- Carries the end of a level shaft in a gear case, and closes the case there so that no oil gets out.
- Shaft end: 9.96 mm in diameter and 16.2 mm long, measured from the shoulder plane (the datum).
- Case: a through bore of 22 mm. Its machined outer face lies 18.5 to 18.9 mm from the shoulder, as the shaft floats.
- The shoulder may run against the bearing's inner end, with about 40 N of thrust.
- Radial load: up to 420 N at starting, about 60 N in steady work at 600 rpm.
- Oil splash inside. It must come out again for repair, from the outside.
- Room outside: the boss's face is 28 mm across, and a crank passes 30 mm in front of it.
- Three in each machine, 4,500 a year.

At 420 N the pressure is 420 / (10 × 16) = 2.6 MPa, and the surface speed is only 0.3 m/s. A plain bush is enough, so there is no need for a rolling bearing with a separate seal and cap. I turn it from phosphor bronze bar.

It is closed at the outer end, which makes it bearing and plug in one. The 10 mm bore is 18 mm deep, 1.8 mm more than the journal, so the shaft's end never touches the bottom.

The outside is 22.04 mm, a press fit in the 22 mm bore. A 27 mm flange stops it after 18.5 mm, and that length, not the fitter, sets the shaft's end play. The first millimetre under the flange is only 24.6 mm across: a puller grips in this step when the bearing has to come out. A 1 mm chamfer leads it into the bore.

CAD program (CadQuery, mm):

```python
"""Bearing; z = 0 is its inner end, 0 to 0.4 mm from the shaft's shoulder, and z points out of the case."""

import cadquery as cq

JOURNAL = 10
TIGHT = 0.04
SEAT_D = 22
CAP_SEAT = 18.5
CAP_FLANGE = (27, 4)
BEARING_DEPTH = 18

stock = 0.0

r, out, top = (SEAT_D + TIGHT) / 2 + stock, CAP_FLANGE[0] / 2, CAP_SEAT + CAP_FLANGE[1]
cap = (
    cq.Workplane("XZ")
    .moveTo(0, 0)
    .lineTo(r - 1, 0)
    .lineTo(r, 1)
    .lineTo(r, CAP_SEAT)
    .lineTo(out - 1.2, CAP_SEAT)
    .lineTo(out - 1.2, CAP_SEAT + 1)
    .lineTo(out, CAP_SEAT + 1)
    .lineTo(out, top - 1)
    .tangentArcPoint((out - 1, top), relative=False)
    .lineTo(5.5, top)
    .lineTo(4.5, top + 1)
    .lineTo(0, top + 1)
    .close()
    .revolve(360, (0, 0, 0), (0, 1, 0))
)

# A blind hole up from z = 0, with the drill's point
drilled = (
    cq.Workplane("XZ")
    .polyline([
        (0, 0),
        (JOURNAL / 2, 0),
        (JOURNAL / 2, BEARING_DEPTH),
        (0, BEARING_DEPTH + 0.3 * JOURNAL),
    ])
    .close()
    .revolve(360, (0, 0, 0), (0, 1, 0))
)

result = cap.cut(drilled)
```
